- Lower end of a suspension spring on the front axle of a robot mower: it carries the spring and follows the axle as it rocks.
- Datum: the centre of an M4 bolt that crosses the spring's axis. The bolt clamps 4 mm of this part against a boss on the axle's upright.
- Spring: 22 mm outside, 19.2 mm inside, 88 mm long when free. Its lower end sits 12 mm above the bolt, its upper end 88 mm above.
- The upper end stands in a fixed sleeve, 27 mm wide at its mouth, 47 mm above the bolt.
- Motion: about 6 mm up and down along the spring as the axle rocks 4° each way, and almost 4 mm further down when the mower is lifted. This part tilts with the axle. Force: 7 N at rest, 10 N at full rock.
- Mud, water and sun. 120,000 a year.

Ten newtons is little; the trouble is a slender spring. At 88 mm free on a mean diameter of 20.6 mm, its slenderness is 4.3, and with a lower end that swings it could bow. So the seat carries a guide post 41 mm tall, tapering from 12.6 to 11.6 mm, which stops the bow within 4 mm. Below it, an 18 mm step centres the first coil.

The seat is a 25 mm disc, 2.5 mm thick. Under it a lug narrows to a round eye, 11 mm across and 4 mm thick, with a 4.3 mm hole for the bolt. The post is hollow, so that it has walls of 2 to 3 mm rather than a thick core that sinks.

Glass-filled nylon stands the mud and the clamped bolt. The mould parts at the disc's rim, and a side slide forms the eye's hole.

The model, in build123d:

```python
"""Spring seat. The spring's lower seat with its guide and the eye that is bolted to the upright.
z runs up along the spring's axis; the bolt lies along x, with its centre at z = -75."""

import math
from build123d import *

WALL = 2.5
DRAFT = 0.75
LEAST_DRAFT = 0.55
SPRING = dict(wire=1.4, outer=22, active_coils=8, free_length=88, fitted_length=76)  # presses with 7 N at its fitted length
GUIDE_TOP = -22
EYE_T = 4
SPRING_TOP, EYE_DOWN = 13, 75  # the spring's upper end above the origin, the bolt's centre below the origin


def tan(degrees):
    return math.tan(math.radians(degrees))


def both(points):
    """The points of the left side and their mirror images, anticlockwise."""
    return [*points, *((-p[0], *p[1:]) for p in reversed(points))]


def level(profile, y):
    """Height of a side profile at y."""
    (y0, z0), (y1, z1) = next(pair for pair in zip(profile, profile[1:]) if y <= pair[1][0])
    return z0 + (z1 - z0) * (y - y0) / (y1 - y0)


def walls(corners, z0, z1, lean=DRAFT, inset=0, foot=None):
    """A solid from z0 to z1 whose flat sides pass through the anticlockwise corners at the height foot (a number or a side profile),
    set in by inset. They lean inward going up: by one angle, or by (front, the left sides in turn, rear)."""
    leans = [*lean[1:], *lean[-2:0:-1], lean[0]] if isinstance(lean, tuple) else [lean] * len(corners)
    points = [Vector(x, y, level(foot, y) if isinstance(foot, list) else z0 if foot is None else foot) for x, y, _ in corners]
    planes = []
    for p, q, angle in zip(points, points[1:] + points[:1], leans):
        inward = Vector(p.Y - q.Y, q.X - p.X).normalized()
        normal = (inward * tan(angle) + Vector(0, 0, 1)).cross(q - p).normalized()
        planes.append((normal, normal.dot(p) + inset))

    low, high, rounds = [], [], {}
    for (m, c), (n, d), (_, _, r) in zip(planes[-1:] + planes, planes, corners):
        turn = m.X * n.Y - m.Y * n.X
        for ring, z in ((low, z0), (high, z1)):
            ring.append(Vector(((c - m.Z * z) * n.Y - (d - n.Z * z) * m.Y) / turn, ((d - n.Z * z) * m.X - (c - m.Z * z) * n.X) / turn, z))
        if r and (r := r - math.copysign(1, turn) * inset) > 0.3:
            rounds.setdefault(r, []).append((low[-1] + high[-1]) / 2)
    faces = [low[::-1], high, *([low[k - 1], low[k], high[k], high[k - 1]] for k in range(len(low)))]
    solid = Solid(Shell([Face(Wire.make_polygon(face)) for face in faces]))
    for r, middles in rounds.items():
        edges = [(edge.center(), edge) for edge in solid.edges()]
        solid = solid.fillet(r, [min(edges, key=lambda found: (found[0] - middle).length)[1] for middle in middles])
    return solid


def oblong(x, y, width, length, r=0):
    return [(x + u, y + v, r) for u, v in both([(width / 2, -length / 2), (width / 2, length / 2)])]


def common(solid, *others):
    for other in others:
        solid = Compound(solid.intersect(other).solids())
    return solid


SEAT_Z = SPRING_TOP - SPRING["fitted_length"]

with BuildPart() as seat:
    with BuildSketch(Plane.XZ):
        Polygon((0, SEAT_Z - WALL), (12.5, SEAT_Z - WALL), (12.5, SEAT_Z), (9, SEAT_Z), (8.7, SEAT_Z + 2), (6.3, SEAT_Z + 2), (5.8, GUIDE_TOP), (3.8, GUIDE_TOP), (3.2, SEAT_Z + 0.5), (0, SEAT_Z + 0.5), align=None)
    revolve(axis=Axis.Z)
    with BuildSketch(Plane.YZ):
        with Locations((0, -EYE_DOWN)):
            Circle(5.5)
        Polygon((-5.5, -EYE_DOWN), (5.5, -EYE_DOWN), (10, SEAT_Z - 1), (-10, SEAT_Z - 1), align=None)
        with Locations((0, -EYE_DOWN)):
            Circle(2.15, mode=Mode.SUBTRACT)
    ear = extrude(amount=EYE_T, both=True, mode=Mode.PRIVATE)
    add(common(ear, walls(oblong(0, 0, EYE_T, 40), -EYE_DOWN - 8, SEAT_Z, -LEAST_DRAFT, foot=-EYE_DOWN)))

result = seat.part
```
